Two brush rollers carry the sweeping fins of a pool robot, and each needs a core: 40,000 a year.

Rubber sleeves with a bore of 61.6 mm are stretched over it from the ends and must not turn on it. At each end sits a moulded PVC plug with a flange 2.5 mm thick and 62.6 mm across, and a spigot 59.74 mm in diameter and 12.5 mm long. Over both flanges the roller measures 329 mm.

One plug is driven with a rated 1.9 N m at 42 rpm; the other runs free. On land the 7.5 kg robot may rest on one roller. Pool water stands inside and out, so nothing may corrode.

A moulded tube of this length would need a long core and draft, and the sleeves want a straight cylinder. Standard 63 mm PVC pipe with a 1.9 mm wall is straight, cheap and indifferent to chlorine. It also takes solvent cement with the PVC plugs.

It is sawn and faced to 324 mm, which leaves room for both flanges. At 63 mm it stretches the sleeves by 1.4 mm in diameter, and that grips them. A 0.8 mm chamfer on each outer edge leads them on.

The pipe's own bore of 59.2 mm is too small for the spigots, so each end is bored to 59.8 mm, 14 mm deep. That leaves 0.06 mm for cement and a wall of 1.6 mm. There 1.9 N m causes only about 0.2 MPa of shear. The robot's 74 N at mid-length bends the tube with about 1 MPa.

CAD program (CadQuery, mm):

```python
"""Roller tube."""

import cadquery as cq

WALL = 2.5
ROLLER_X = 164.5
TUBE_D, TUBE_WALL, TUBE_SEAT, TUBE_SEAT_L, TUBE_LEAD = 63, 1.9, 59.8, 14, 0.8  # 63 mm PVC pipe, bored for its plugs


def make_roller_tube():
    end = ROLLER_X - WALL
    tube = (
        cq.Workplane("XY")
        .circle(TUBE_D / 2)
        .extrude(end, both=True)
        .faces("<Z or >Z")
        .edges()
        .chamfer(TUBE_LEAD)  # leads the brushes on
    )
    bore = cq.Workplane("XY").circle(TUBE_D / 2 - TUBE_WALL).extrude(end, both=True)
    seats = (
        cq.Workplane("XY")
        .workplane(offset=end - TUBE_SEAT_L)
        .circle(TUBE_SEAT / 2)
        .extrude(TUBE_SEAT_L)
        .mirror("XY", union=True)
    )
    return tube.cut(bore).cut(seats)


result = make_roller_tube()
```
